In a robot's forearm, three pinion shafts drive wheels on a common centre line, in a room filled with semi-fluid grease. This part closes the room's rear and carries the shafts there; 120 are needed a year. From the centre line, the shafts lie at a radius of 85 mm, at 90, 210 and 330 degrees, each in a 30 x 55 x 13 ball bearing with a 30 x 42 x 7 lip seal behind it. A 15 x 32 x 9 bearing sits in the middle. The part is centred on the forearm's spigot, 226 mm across and 5 mm high. In front, a gear case of 240 mm lies against it with an O-ring, located by two 8 mm dowels. Nine M10 screws on a 208 mm circle pass through, in threes between the shafts. The shafts run at 3,700 rpm, and the teeth push each with up to 1.7 kN.

Gear mesh depends on the distance between the centre bearing and the three round it. All four seats are therefore bored from the front in one set-up, in a disc of 6061 aluminium turned to 240 mm.

The disc is 26 mm thick. That takes a 13 mm bearing from the front and a 7 mm seal from behind, with a shoulder between them for each. The seals' seats are bored from the other side in a second set-up, since a seal forgives a small offset.

A rim 4.5 mm deep drops over the forearm's spigot. The spigot is 5 mm high, so the plate rests on its end face and not on the rim. The front face stays flat for the O-ring.

Two blind holes hold the dowels that place the gear case, whose front bearings must line up with these. The nine 11 mm screw holes keep about 19 mm of metal to the nearest bearing seat.

The part in CadQuery (millimetres):

```python
"""Bearing plate."""

import math
import cadquery as cq

CLEAR = {3: 3.4, 4: 4.5, 5: 5.5, 6: 6.6, 8: 9, 10: 11, 12: 13.5, 16: 17.5, 20: 22, 24: 25}  # ISO 273


def polar(radius, angles):
    return [(radius * math.cos(math.radians(a)), radius * math.sin(math.radians(a))) for a in angles]


def bolt_groups(d, each, step, start=30):
    """Three groups of holes, between the three cranks or shafts of a drive."""
    return polar(d / 2, [start + 120 * g + step * (k - (each - 1) / 2) for g in range(3) for k in range(each)])


BEARINGS = {6002: (15, 32, 9), 6006: (30, 55, 13)}

MODULE = 2
PINION = 22
WHEEL = 63
SHAFT_R = MODULE * (PINION + WHEEL) / 2
CASE_D = 240
CASE_PILOT = 226
BULKHEAD_T = 26
LINES = {"A5": 210, "A6": 330, "A4": 90}  # each wrist drive: bearing of its shaft
SHAFT_SPOTS = polar(SHAFT_R, LINES.values())
SHAFT_SEAL = (30, 42, 7)
CASE_BOLTS = bolt_groups(208, 3, 30)
CASE_DOWELS = polar(104, [15, 165])
DOWEL_D = 8
DOWEL_DEPTH = 20 - 10 + 2
LEAD_IN = 0.5


def bulkhead_profile():
    """It lies on the forearm's spigot."""
    return [(0, 0), (CASE_PILOT / 2, 0), (CASE_PILOT / 2, -4.5), (CASE_D / 2, -4.5), (CASE_D / 2, BULKHEAD_T), (0, BULKHEAD_T)]


plate = cq.Workplane("XZ").polyline(bulkhead_profile()).close().revolve(360, (0, 0), (0, 1))

# each bearing's seat, and behind its shoulder a smaller bore
_, d, width = BEARINGS[6002]
plate = (
    plate.faces(">Z").workplane(origin=(0, 0, BULKHEAD_T))
    .moveTo(0, 0).circle(d / 2).cutBlind(-width)
    .moveTo(0, 0).circle(28 / 2).cutBlind(-(width + 2))
)
_, d, width = BEARINGS[6006]
plate = (
    plate.faces(">Z").workplane(origin=(0, 0, BULKHEAD_T))
    .pushPoints(SHAFT_SPOTS).circle(d / 2).cutBlind(-width)
    .pushPoints(SHAFT_SPOTS).circle(48 / 2).cutBlind(-(width + 2))
)

# shaft seals, from the forearm's side
plate = (
    plate.copyWorkplane(cq.Workplane("XY"))
    .pushPoints(SHAFT_SPOTS).circle(SHAFT_SEAL[1] / 2).cutBlind(SHAFT_SEAL[2])
    .pushPoints(SHAFT_SPOTS).circle(36 / 2).cutBlind(BULKHEAD_T - width)
)

# outer corners and the mouths of the seats
plate = plate.faces(">Z or <Z").edges().chamfer(LEAD_IN)
plate = (
    plate.faces("|Z").faces("<Z[-2]").edges()
    .filter(lambda e: e.radius() < CASE_PILOT / 4)
    .chamfer(LEAD_IN)
)

# screws and dowels of the reducer's case
result = (
    plate.faces(">Z").workplane(origin=(0, 0, BULKHEAD_T))
    .pushPoints(CASE_BOLTS).hole(CLEAR[10])
    .pushPoints(CASE_DOWELS).hole(DOWEL_D, DOWEL_DEPTH)
)
```
